- Keeps the roof and upper wall of a soft vacuum chamber from collapsing. Heights are from the top of its roof.
- Load: 60 kPa over the whole roof; 2 N m of spanner torque through the port.
- Port: a metal insert on the centre line, 13 mm across, from 1.5 mm above the roof to 8 mm below, with a 14 mm hexagon flange from 1.5 to 6.5 mm below. Its air hole is 5 mm.
- Outside, a rubber skin is cured onto it at 150 °C down to 15.7 mm below. The skin's outside is 90 mm across at the top and needs about 2.5 mm of rubber.
- Below that it centres a soft wall of 89 mm bore, which must stay free to fold at 32 mm below.
- A soft floor rises from 43 mm below until it lands on this part. It must not shut the port.
- Quantity: 3,000 a year.

Stiffness decides this part. On a roof 85 mm across, 60 kPa would give a plain 2 mm plate about 35 MPa, which glass-filled nylon bears, but the plate would dish by some 3 mm. Twelve ribs, 1.5 mm thick and 7.5 mm deep, hold it flat without a thick roof.

PA6-GF30 also stands the 150 °C cure. It is injection moulded round the insert, whose hexagon flange takes the spanner's torque into a 20 mm boss.

The ribs reach 1.5 mm past the boss. The soft floor lands on them first, and air still runs between them to the port. Their edges are rounded where the rubber lies.

The skirt goes down to 29 mm, 3 mm short of the fold, and ends in a full round that the soft wall can roll about. At its widest it has 0.1 mm of play in the 89 mm bore all round. It tapers from there by 0.6°, as draft.

The model, in FreeCAD:

```python
"""Support cup. The stiff inside of the rubber skin, moulded round the port insert. Origin: the middle of the top face; the heights named _Z count up from a level 73 mm below it."""

import math
import FreeCAD as App
import Part
from FreeCAD import Vector

HEIGHT = 77
COLLAR_H = 1.5
TOP_Z = HEIGHT - COLLAR_H
TOP_D = 90
SEAM_D = 95
SEAM_Z = 51
CAP_H = TOP_Z - SEAM_Z
CAP_WALL, ROOF_T, ROOF_FILLET = 2.6, 2.5, 4
LAP_L = 6
BOND_GAP = 0.3
WALL_SLOPE = (SEAM_D - TOP_D) / 2 / CAP_H
SUPPORT_Z = TOP_Z - ROOF_T
SUPPORT_T, SKIRT_Z, SKIRT_PLAY = 2, 44, 0.1
CUP_BORE = 89  # of the soft wall, which the skirt centres
KNEE_R, KNEE_Z = CUP_BORE / 2 - SKIRT_PLAY, SEAM_Z + LAP_L + BOND_GAP  # the rubber skin covers it down to here
ROOF_R = TOP_D / 2 + WALL_SLOPE * ROOF_T - CAP_WALL
BOSS_D, DRAFT = 20, 0.6  # round the insert
RIBS, RIB_T, RIB_EDGE_R = 12, 1.5, 0.5
RIB_START, RIB_PROUD = 8, 1.5  # the membrane lands on the ribs, so it can't shut the port
NOSE_L = 10
HEX_CHAMFER = 30
HEX_LAND = 0.96
COLLAR_SQUEEZE = 0.5
INSERT_D = 13
INSERT_SUNK = 1
INSERT_FLOOR = 1.5
PORT_DEPTH = NOSE_L + COLLAR_SQUEEZE - COLLAR_H - INSERT_SUNK
INSERT_L = PORT_DEPTH + INSERT_FLOOR
FLANGE_AF, FLANGE_T, FLANGE_DEPTH = 14, 5, 3  # a hexagon, which takes the spanner's torque into the support cup
BOSS_H = INSERT_SUNK + INSERT_L - ROOF_T


def corner(before, at, after, radius):
    """The start, middle and end of the arc that rounds a corner of a profile."""
    u, v = (before - at).normalize(), (after - at).normalize()
    half = u.getAngle(v) / 2
    reach = radius / math.tan(half)
    middle = at + (u + v).normalize() * (radius / math.sin(half) - radius)
    return at + u * reach, middle, at + v * reach


def slot(start, end, width, inset, z):
    """The outline of a slot along x, drawn in by an inset."""
    r = width / 2 - inset
    x0, x1 = start + width / 2, end - width / 2
    return Part.Wire([
        Part.LineSegment(Vector(x0, -r, z), Vector(x1, -r, z)).toShape(),
        Part.Arc(Vector(x1, -r, z), Vector(x1 + r, 0, z), Vector(x1, r, z)).toShape(),
        Part.LineSegment(Vector(x1, r, z), Vector(x0, r, z)).toShape(),
        Part.Arc(Vector(x0, r, z), Vector(x0 - r, 0, z), Vector(x0, -r, z)).toShape(),
    ])


def support_rib(end):
    """From the boss into the wall, with a round edge for the membrane to lie on."""
    height = BOSS_H + RIB_PROUD - SUPPORT_T
    inset = height * math.tan(math.radians(DRAFT))
    rib = Part.makeLoft([
        slot(RIB_START, end, RIB_T, 0, -SUPPORT_T),
        slot(RIB_START, end, RIB_T, inset, -SUPPORT_T - height),
    ], True, True)
    return rib.makeFillet(RIB_EDGE_R, [e for e in rib.Edges if e.CenterOfMass.z < -BOSS_H])


def insert_blank():
    """The insert's outside: a barrel with a hexagon flange."""
    barrel = Part.makeCylinder(INSERT_D / 2, INSERT_L, Vector(0, 0, -INSERT_L))
    flange = hexagon(FLANGE_AF, FLANGE_T).translated(Vector(0, 0, -FLANGE_DEPTH - FLANGE_T))
    return barrel.fuse(flange).removeSplitter()


def hexagon(af, height, bevelled=(True, True)):
    """A length of hexagon bar on z = 0, its corners on x and turned off below and above."""
    land, reach = HEX_LAND * af / 2, 0.6 * af
    low, high = ((reach - land) * math.tan(math.radians(HEX_CHAMFER)) * cut for cut in bevelled)
    corner_r = af / 2 / math.cos(math.radians(30))
    points = [Vector(corner_r * math.cos(math.radians(60 * i)), corner_r * math.sin(math.radians(60 * i)), 0)
              for i in range(6)]
    bar = Part.Face(Part.makePolygon(points + points[:1])).extrude(Vector(0, 0, height))
    profile = [Vector(x, 0, z) for x, z in
               ((0, 0), (land, 0), (reach, low), (reach, height - high), (land, height), (0, height))]
    turned = Part.Face(Part.makePolygon(profile + profile[:1])).revolve(Vector(0, 0, 0), Vector(0, 0, 1), 360)
    return bar.common(turned)


draft = math.tan(math.radians(DRAFT))
rim, knee = SKIRT_Z + SUPPORT_T / 2 - SUPPORT_Z, KNEE_Z - SUPPORT_Z
rim_r, taper = KNEE_R - (knee - rim) * draft, 2 * (knee - rim) * draft
inner_r, boss_r = ROOF_R + (WALL_SLOPE - 1) * SUPPORT_T, BOSS_D / 2 + (BOSS_H - SUPPORT_T) * draft

# Half section, in the XZ plane
rim_in, rim_out = Vector(rim_r - SUPPORT_T, 0, rim), Vector(rim_r, 0, rim)
knee_in, knee_out = Vector(KNEE_R - SUPPORT_T - taper, 0, knee), Vector(KNEE_R, 0, knee)
roof_in, roof_out = Vector(inner_r, 0, -SUPPORT_T), Vector(ROOF_R, 0, 0)
boss_top, boss_end = Vector(boss_r, 0, -SUPPORT_T), Vector(BOSS_D / 2, 0, -BOSS_H)
top = Vector(0, 0, 0)
outer_arc = corner(top, roof_out, knee_out, ROOF_FILLET)
inner_arc = corner(knee_in, roof_in, boss_top, ROOF_FILLET - SUPPORT_T)
boss_arc = corner(roof_in, boss_top, boss_end, SUPPORT_T / 2)
edges = Part.makePolygon([rim_in, knee_in, inner_arc[0]]).Edges
edges.append(Part.Arc(*inner_arc).toShape())
edges.append(Part.LineSegment(inner_arc[2], boss_arc[0]).toShape())
edges.append(Part.Arc(*boss_arc).toShape())
edges += Part.makePolygon([boss_arc[2], boss_end, Vector(0, 0, -BOSS_H), top, outer_arc[0]]).Edges
edges.append(Part.Arc(*outer_arc).toShape())
edges += Part.makePolygon([outer_arc[2], knee_out, rim_out]).Edges
edges.append(Part.Arc(rim_out, Vector(rim_r - SUPPORT_T / 2, 0, rim - SUPPORT_T / 2), rim_in).toShape())
cup = Part.Face(Part.Wire(edges)).revolve(Vector(0, 0, 0), Vector(0, 0, 1), 360)

rib = support_rib(ROOF_R - SUPPORT_T / 10)
ribs = [rib.rotated(Vector(0, 0, 0), Vector(0, 0, 1), (180 + 360 * i) / RIBS) for i in range(RIBS)]
support = cup.multiFuse(ribs).removeSplitter().Solids[0]

# Round the edges where the ribs meet the cup
all_ribs = Part.Compound(ribs)
joints = []
for edge in support.Edges:
    middle = Part.Vertex(edge.valueAt((edge.FirstParameter + edge.LastParameter) / 2))
    if middle.distToShape(cup)[0] < 0.001 and middle.distToShape(all_ribs)[0] < 0.001:
        joints.append(edge)
support = support.makeFillet(RIB_EDGE_R, joints)

result = support.cut(insert_blank().translated(Vector(0, 0, ROOF_T - INSERT_SUNK)))
Part.show(result)
```
